Fixed to the end of a combat robot's weapon bar, this pulley takes a 6 mm wide HTD belt of 3 mm pitch from a 15-tooth pulley and must halve its speed. It turns at up to 14,000 rpm with 0.33 N m at most, plus the shock of hits. The bar's end face is the datum. It has a 12.66 mm bore, open for 1.5 mm above a needle bearing, two M3 threads opposite each other at 10 mm radius, and two 3 mm dowels at the same radius, 35° round from the threads, standing 4 mm proud. A fixed 7.94 mm bolt runs through the middle. The belt lies 3.6 to 9.6 mm from the datum. A loose ring, 1.2 mm thick with a 24.93 mm bore, guides its near edge; a clamped flange with a 10.94 mm pilot closes the far side at 9.9 mm. Yearly need: two.

Halving the speed of 15 teeth takes 30, which at this pitch gives 27.89 mm outside. I turn the blank from 6061 and mill the teeth; it is light, and two a year need no special cutter or tooling.

The hub is 25 mm in diameter, just inside the tooth roots at 25.4 mm, so the tooth cutter runs out over it. That is why the near belt guide is a separate ring: it presses onto the hub afterwards with 0.07 mm of interference.

A 12.62 mm pilot, 1.5 mm long, centres the pulley in the bar's bearing bore and fills the space above the bearing. The dowels pass into 3.02 mm holes and carry the torque, so the two screws, in 3.2 mm holes, only clamp. The 11 mm bore clears the fixed bolt by 1.5 mm all round and takes the flange's pilot. The teeth are 6.6 mm wide for a 6 mm belt. The pulley is anodised.

CAD program (build123d, mm):

```python
"""Bar pulley."""

from math import cos, hypot, radians, sin
from build123d import *

RIGHT, LEFT = -1, 1
HANDS = (RIGHT, LEFT)
BEARING_D = 12.7
BEARING_SINK = 1.5
SEAT_D = BEARING_D - 0.04
BIG_TEETH = 30
BIG_D = 27.89
GROOVE_R = 0.9
GROOVE_DEPTH = 1.25
TIP_R = 0.2
TEETH_W = 6.6
BIG_HUB_D = 25
BIG_HUB_L = 3.3
BIG_BORE = 11
PILOT_D, PILOT_L = SEAT_D - 0.04, BEARING_SINK
PULLEY_SCREW_R, PULLEY_CLEAR = 10, 3.2  # the screws' distance from the axis, and the diameter of their holes
DOWEL_D = 3
DOWEL_TURN = 55
DOWEL_PRESS = 0.02
LEAD_IN = 0.3


def polar(r, angle):
    return r * cos(radians(angle)), r * sin(radians(angle))


PULLEY_HOLES = [(0, -PULLEY_SCREW_R), (0, PULLEY_SCREW_R)]
DOWEL_HOLES = [polar(way * PULLEY_SCREW_R, DOWEL_TURN) for way in HANDS]


def section(points):
    """Half section of a turned piece, as radius and height."""
    with BuildSketch(Plane.XZ) as half:
        Polygon(*points, align=None)
    return half.sketch


def grooves(d, teeth):
    """What is milled away round a pulley's teeth."""
    with BuildSketch() as toothed:
        Circle(d / 2)
        with PolarLocations(d / 2 - GROOVE_DEPTH, teeth):
            SlotOverall(4 * GROOVE_R, 2 * GROOVE_R, align=(Align.MIN, Align.CENTER), mode=Mode.SUBTRACT)
        fillet([v for v in toothed.vertices() if hypot(v.X, v.Y) > d / 2 - 0.001], TIP_R)
    with BuildSketch() as shape:
        Circle(d / 2 + GROOVE_R)
        add(toothed.sketch, mode=Mode.SUBTRACT)
    return shape.sketch


def bar_pulley_profile():
    p, hub, rim = PILOT_D / 2, BIG_HUB_D / 2, BIG_D / 2
    return [(p - LEAD_IN, -PILOT_L), (p, LEAD_IN - PILOT_L), (p, 0), (hub - LEAD_IN, 0), (hub, LEAD_IN), (hub, BIG_HUB_L), (rim, BIG_HUB_L), (rim, BIG_HUB_L + TEETH_W)]


b, top = BIG_BORE / 2, BIG_HUB_L + TEETH_W
with BuildPart() as part:
    revolve(section([(b, -PILOT_L), *bar_pulley_profile(), (b + LEAD_IN, top), (b, top - LEAD_IN)]))
    extrude(grooves(BIG_D, BIG_TEETH), top, mode=Mode.SUBTRACT)
    with Locations(*PULLEY_HOLES):
        Hole(PULLEY_CLEAR / 2)
    with Locations(*DOWEL_HOLES):
        Hole((DOWEL_D + DOWEL_PRESS) / 2)

result = part.part
```
